Under a drone's rear cover two copper bars, plus and minus, spread the battery's current to four arms. They need an insulating holder on the aluminium deck; 200 a year.

Datum: centre of the holder's front face; y runs back, z up from the deck.
- Bars of 77 x 15 x 8 mm lie end to end, from x = ±4 to ±81, at y = 36.5. Their underside is at z = 4.
- Leads leave forward: 10 mm at x = ±23, axis at z = 18.1; 5 mm at ±38, 50, 62 and 74; signal leads of 2.5 to 6 mm at ±90, 100, 110 and 119. Lugs are crimped on beforehand. One 2 mm lead per bar leaves backward at ±9.
- A separate lid closes it from above, with M3 screws at (±135, 10.5) and (0, 18.5).
- M3 threads in the deck at (±89, 36.5) and under the lid's three screws.
- The front must close a gap 288 mm wide and 60 mm high against spray; above the holder, the lid closes it.
- A circuit board begins at y = 58.5.
- 185 A in hover, at about 52 V.

With lugs already crimped on, no lead can be threaded through a hole, so the front wall has slots open at the top and the leads drop in. I end the holder at z = 18.1, the axis of the thick battery leads, so that it and the lid each take half of them.

The front wall is 300 mm wide and 8 mm thick; it overlaps the gap by 6 mm at each end and gives the leads a long seat. Behind it are two rooms, one for each pole, with a 7.6 mm wall between them. Each bar lies in a seat 15.4 mm wide, on 4 mm of plastic above the deck, and is bonded in. The rear wall ends at y = 55, clear of the board.

So many slots of different widths would need a costly mould, and 200 a year don't repay it. I print it in PA12 powder, which insulates, is tough enough for the screws and needs no supports in the slots.

The model, in CadQuery:

```python
"""Bar holder. Holds the bars end to end, so that no lead passes over the other pole. Its front wall is the lower part of a bulkhead, with a slot for each lead.
The origin lies 33.5 mm in front of the front face and 30 mm above the deck."""

import cadquery as cq

CLEAR = {3: 3.4, 4: 4.5, 5: 5.5, 6: 6.6}
FORK_H = 60
EAR_T = 3
BAR_Y, BAR_Z, BAR_FROM, BAR_TO, BAR_W, BAR_T = 70, -26, 4, 81, 15, 8
BAR_FEED, BAR_MAIN, BAR_LUGS = 9, 23, (38, 50, 62, 74)
BATTERY_LUG = (6, 14, 2, 12, 14)
FEED_LUG = (4, 8, 0.8, 4, 8)
ARM_LEAD_D, BATTERY_LEAD_D, FEED_LEAD_D = 5, 10, 2
BULKHEAD_Y = 33.5
BULKHEAD_T = 8
BULKHEAD_W = 300
HOLDER_W = 168
HOLDER_BACK = 88.5
HOLDER_WALL = 2.5
HOLDER_TOP = BAR_Z + BAR_T + BATTERY_LUG[3] / 2 + 0.1  # level with the axis of the battery leads
HOLDER_SCREWS, LID_SCREWS = [(x, 70) for x in (-89, 89)], [(-135, 44), (0, 52), (135, 44)]
SIGNAL_SLOTS = {"controller": (90, 4.5), "trunk": (100, 6), "battery": (100, 3), "lamp": (110, 3.5), "lock": (119, 2.5)}  # x and diameter
HUB_PLUGS = {("trunk", 1): (64, -6), ("battery", -1): (-64, -6), "radar": (0, 18), "feed": (0, -16),
             **{(name, s): (s * 64, y) for s in (1, -1) for name, y in (("controller", -21), ("lamp", 9), ("lock", 20))}}
SIDES = (1, -1)


def holes(face, points, d, deep):
    """Holes that go into the work from a plane."""
    return face.pushPoints(points).circle(d / 2).extrude(-deep)


def both_halves(points):
    return [*points, *((-x, y) for x, y in reversed(points))]


def holder_rooms(floor, front=BULKHEAD_Y + BULKHEAD_T, back=HOLDER_BACK - HOLDER_WALL):
    """One for each pole, with a wall between them."""
    return (
        cq.Workplane("XY", origin=(0, 0, floor))
        .pushPoints([(s * (BAR_FROM + BAR_TO) / 2, (front + back) / 2) for s in SIDES])
        .rect(BAR_TO - BAR_FROM + 0.4, back - front)
        .extrude(FORK_H)
    )


low, bar_top, seat = -FORK_H / 2, BAR_Z + BAR_T, BAR_W / 2 + 0.2
slots = [(BULKHEAD_Y, s * x, ARM_LEAD_D, HOLDER_TOP - ARM_LEAD_D / 2) for s in SIDES for x in BAR_LUGS]
slots += [(BULKHEAD_Y, s * x, d, HOLDER_TOP - d / 2) for name, (x, d) in SIGNAL_SLOTS.items() for s in SIDES if (name, s) in HUB_PLUGS]
slots += [(HOLDER_BACK - BULKHEAD_T, s * BAR_FEED, FEED_LEAD_D, bar_top + FEED_LUG[3] / 2 + 0.1) for s in SIDES]

base = cq.Workplane("XY", origin=(0, 0, low))
holder = (
    base.polyline(both_halves([(BULKHEAD_W / 2, BULKHEAD_Y), (BULKHEAD_W / 2, BULKHEAD_Y + BULKHEAD_T),
                               (HOLDER_W / 2, BULKHEAD_Y + BULKHEAD_T), (HOLDER_W / 2, HOLDER_BACK)]))
    .close()
    .extrude(HOLDER_TOP - low)
)
holder = holder.union(
    cq.Workplane("XY", origin=(0, 0, low)).pushPoints(LID_SCREWS).circle(5).extrude(HOLDER_TOP - low)
)
holder = holder.union(
    cq.Workplane("XY", origin=(0, 0, low))
    .center(0, HOLDER_SCREWS[0][1])
    .slot2D(2 * HOLDER_SCREWS[1][0] + 10, 10)
    .extrude(EAR_T)
)

for rooms in (holder_rooms(bar_top - 2), holder_rooms(BAR_Z, BAR_Y - seat, BAR_Y + seat),
              holder_rooms(low + 2, back=BAR_Y - seat - 2), holder_rooms(low + 2, front=BAR_Y + seat + 2)):
    holder = holder.cut(rooms)

for y, x, d, z in slots:
    holder = holder.cut(
        cq.Workplane("XZ", origin=(0, y, 0)).center(x, z + 5).slot2D(10 + d, d, 90).extrude(-BULKHEAD_T)
    )

holder = holder.cut(
    holes(cq.Workplane("XZ", origin=(0, BULKHEAD_Y, 0)), [(s * BAR_MAIN, HOLDER_TOP) for s in SIDES], BATTERY_LEAD_D, BULKHEAD_T)
)
holder = holder.cut(
    holes(cq.Workplane("XY", origin=(0, 0, HOLDER_TOP)), LID_SCREWS + HOLDER_SCREWS, CLEAR[3], FORK_H)
)

result = holder
```
